Eleven thin cables, from antennas and cameras, come down the inside of a vehicle's aluminium wall in one flat row 92 mm wide, its middle 37.5 mm off the wall, from a roof rail to an electrical box 292 mm below it. This piece, one per vehicle and 150 a year, covers the row and keeps it from cassettes that pass 76 mm from the wall; the outside of the wall must show no fastener, and the cables need room to bend at both ends.

Covering a flat row on a wall takes a hat-shaped channel. I laser-cut it from 1.5 mm 5052, bend it four times and powder coat it. Its two flanges are bonded to the wall, so nothing shows outside.

Inside it is 107 mm wide, 15 mm more than the row. It stands 56 mm off the wall: that leaves about 17 mm between the row's middle and the cover, and 20 mm to the passing cassettes.

The length is 200 of the 292 mm available. The free 92 mm, shared between both ends, lets the cables turn into the box below and spread under the roof above. The 16 mm flanges give a bonding area of roughly 60 cm², ample for a light cover that carries only its cables.

The model, in FreeCAD:

```python
"""Upper duct. z points up from half its length; the wall's inner face lies at y = 408.5, and the cassettes pass on the side of smaller y."""

import math
import FreeCAD as App
import Part
from FreeCAD import Vector

WIDTH = 820
FLANK = WIDTH / 2
SKIN = 1.5
WALL_Y = FLANK - SKIN
DUCT_X, DUCTS, DUCT_DEEP = (-450, -340), ((470, 1070), (1700, 1900)), 56
Z = Vector(0, 0, 1)


def outline(corners, radii):
    """A polygon with square corners; a point's radius, if it has one, rounds that corner."""
    edges, ends = [], []
    for i, (p, r) in enumerate(zip(corners, radii)):
        start = end = p
        if r:
            u = (corners[i - 1] - p).normalize()
            v = (corners[(i + 1) % len(corners)] - p).normalize()
            start, end = p + u * r, p + v * r
            middle = p + (u + v) * (r * (1 - math.sqrt(0.5)))
            edges.append(Part.Arc(start, middle, end).toShape())
        ends.append((start, end))
    for a, b in zip(ends, ends[1:] + ends[:1]):
        edges.append(Part.LineSegment(a[1], b[0]).toShape())
    return Part.Face(Part.Wire(Part.sortEdges(edges)[0]))


def bent(path, t, r):
    """Section of a folded sheet: the path runs along one face, with the metal on its left; r is the inside radius of every bend."""
    left = [Z.cross((b - a).normalize()) for a, b in zip(path, path[1:])]
    other = [p + (m + n) * (t / (1 + m.dot(n))) for p, m, n in zip(path, left[:1] + left, left + left[-1:])]
    outer = [m.cross(n).z > 0 for m, n in zip(left, left[1:])]
    near = [0] + [r + t if o else r for o in outer] + [0]
    far = [0] + [r if o else r + t for o in outer] + [0]
    return outline(path + other[::-1], near + far[::-1])


def cable_duct(z0, z1):
    (x0, x1), length = DUCT_X, z1 - z0
    z = -length / 2
    path = [
        Vector(x1 + 16, WALL_Y, z),
        Vector(x1 - SKIN, WALL_Y, z),
        Vector(x1 - SKIN, WALL_Y - DUCT_DEEP + SKIN, z),
        Vector(x0 + SKIN, WALL_Y - DUCT_DEEP + SKIN, z),
        Vector(x0 + SKIN, WALL_Y, z),
        Vector(x0 - 16, WALL_Y, z),
    ]
    return bent(path, SKIN, SKIN).extrude(Z * length)


result = cable_duct(*DUCTS[1])
Part.show(result)
```
